- Carries heat from a flat stack of heating tiles to cooling fins, and keeps the stack squeezed for life.
- Stack: 3.6 thick, 15.6 wide, 95 long, wrapped in insulating film. It must stand 8 out at each end, and must not be scraped going in.
- The stack's sprung electrodes push outward with about 120 N in all.
- Fins: 44 over the middle 65 of the length. Their tongues, 16 long, grip the flats and are made for 6.4 thickness; their openings are 19.4 wide.
- End sockets: 6.6 × 19.2, each taking 1.5 of the tube.
- Heat: 159 W, tiles up to 190 °C.
- All sizes in mm. 60,000 a year.

A constant hollow section that must conduct and then fold shut is an extrusion job. Aluminium 6063 extrudes cleanly, and it costs little temperature: 159 W through 1.4 mm of wall, over two faces of 15.6 × 65 mm, drops about 0.6 K.

The section is extruded 0.7 mm open in thickness and 0.4 mm in width, so the wrapped stack slides in freely. Flat dies then close it to 6.4 × 19 mm. A groove along each narrow edge thins the wall from 1.7 to 1.0 mm, so the edges fold there and the flats stay flat.

The 1.4 mm flats must not bow away from the stack. With 120 N spread over 65 mm of length and a 15.6 mm span, the stress is about 11 MPa and the bow under 0.01 mm.

The length is 79 mm: 95 less 8 at each end, so that live parts stay well away from bare metal.

CAD program (build123d, mm):

```python
"""Tube. It is extruded with a gape both ways, so that the wrapped stack slides in, and then crimped on it."""

from build123d import *

TUBE, TUBE_L, FOLD_R = (6.4, 19), 79, 0.7
GAPE, OPEN_FOLD = (0.7, 0.4), 2.3  # of the tube before its crimp
SLEEVE = (3.6, 15.6)
CORNER_R = 0.5
CUT = Mode.SUBTRACT
crimped = True

x, y = (0, 0) if crimped else GAPE
with BuildPart() as tube:
    with BuildSketch():
        RectangleRounded(TUBE[0] + x, TUBE[1] + y, 1)
        with GridLocations(0, TUBE[1] + y, 1, 2):
            Circle(FOLD_R, mode=CUT) if crimped else Ellipse(OPEN_FOLD, FOLD_R, mode=CUT)  # the edges fold in here
        RectangleRounded(SLEEVE[0] + x, SLEEVE[1] + y, CORNER_R, mode=CUT)
    extrude(amount=TUBE_L / 2, both=True)

result = tube.part
```
